The blaster in a toy robot's hand ends in a blue tip. It is for looks only and shoots nothing.

What the tip must do, measured from the barrel's front face:
- Plug into the barrel's round bore, 7.4 mm across and open for well over 3 mm. The barrel is ABS, in two bonded halves, and its end is 9.8 mm across.
- Stand out by 10 mm or more, so that the colour is seen from the front and the side.
- Stay on when a child twists it with 0.34 N m.
- Have no sharp rim, since it points forward.

We need 100,000 a year.

The tip is one round moulding in dark blue polystyrene. The colour goes right through, so there is no paint to wear off, and the material bonds to the ABS barrel.

A spigot 7.3 mm across and 3 mm long enters the bore with 0.05 mm of play all round, thin enough for a bond. The twist shears that bond at 340/(2π × 3.65² × 2.7) = 1.5 MPa. The spigot also ties the barrel's two halves together at their open end.

The shoulder is 9.6 mm across, just inside the barrel's 9.8 mm, so no edge stands out at the joint. From there the tip steps down over 14 mm to about 6.8 mm, with a 1.2 mm radius on its front rim. A shallow dimple suggests a bore.

It is cored from behind to within 1.4 mm of the dimple's floor, with a slight taper for release. A solid tip would cool slowly and sink.

The model, in build123d:

```python
"""Muzzle."""

from math import atan2, cos, tan
from build123d import *

FIT = 0.1  # play of the spigot in the barrel's bore, on the diameter
GUN_R = 5.3
MUZZLE_R, MUZZLE_L = 4.8, 14


def outline(corners, inset=0):
    """A closed wire through corners (u, v) or (u, v, radius), moved inward by inset."""
    points = [Vector(c[0], c[1]) for c in corners]
    turn = 1 if sum(a.cross(b).Z for a, b in zip(points, points[1:] + points[:1])) > 0 else -1
    ends = []
    for k, point in enumerate(points):
        come, go = (point - points[k - 1]).normalized(), (points[(k + 1) % len(points)] - point).normalized()
        bend = atan2(come.cross(go).Z, come.dot(go))
        point += Vector(0, 0, turn).cross(come + go).normalized() * (inset / cos(bend / 2))
        radius = corners[k][2] if len(corners[k]) > 2 else 0
        if radius:
            radius = max(radius - inset * (1 if bend * turn > 0 else -1), 0.2)
            run = radius * tan(abs(bend) / 2)
            ends.append((point - come * run, point + (go - come).normalized() * radius * (1 / cos(bend / 2) - 1), point + go * run))
        else:
            ends.append((point,))
    edges = []
    for here, after in zip(ends, ends[1:] + ends[:1]):
        edges += [Edge.make_three_point_arc(*here)] if len(here) > 1 else []
        edges.append(Edge.make_line(here[-1], after[0]))
    return Wire(edges)


def turned(plane, profile, at=(0, 0), inset=0):
    """The profile (radius, height) revolved about the plane's normal through at."""
    half = Plane(plane.from_local_coords(at), x_dir=plane.x_dir, z_dir=-plane.y_dir)
    return Solid.revolve(Face(half * outline(profile, inset)), 360, Axis(half.origin, plane.z_dir))


spigot, r = GUN_R - 1.6 - FIT / 2, MUZZLE_R
with BuildPart() as part:
    add(turned(Plane.XY, [(2.4, -3), (spigot - .3, -3), (spigot, -2.7), (spigot, 0), (r, 0), (r - .15, 5), (r - .6, 5.4), (r - .8, 9.5), (r - 1.2, 9.9), (r - 1.4, MUZZLE_L, 1.2),
                          (1.6, MUZZLE_L), (1.5, MUZZLE_L - .8), (0, MUZZLE_L - .8), (0, MUZZLE_L - 2.2), (2.1, MUZZLE_L - 2.2)]))

result = part.part
```
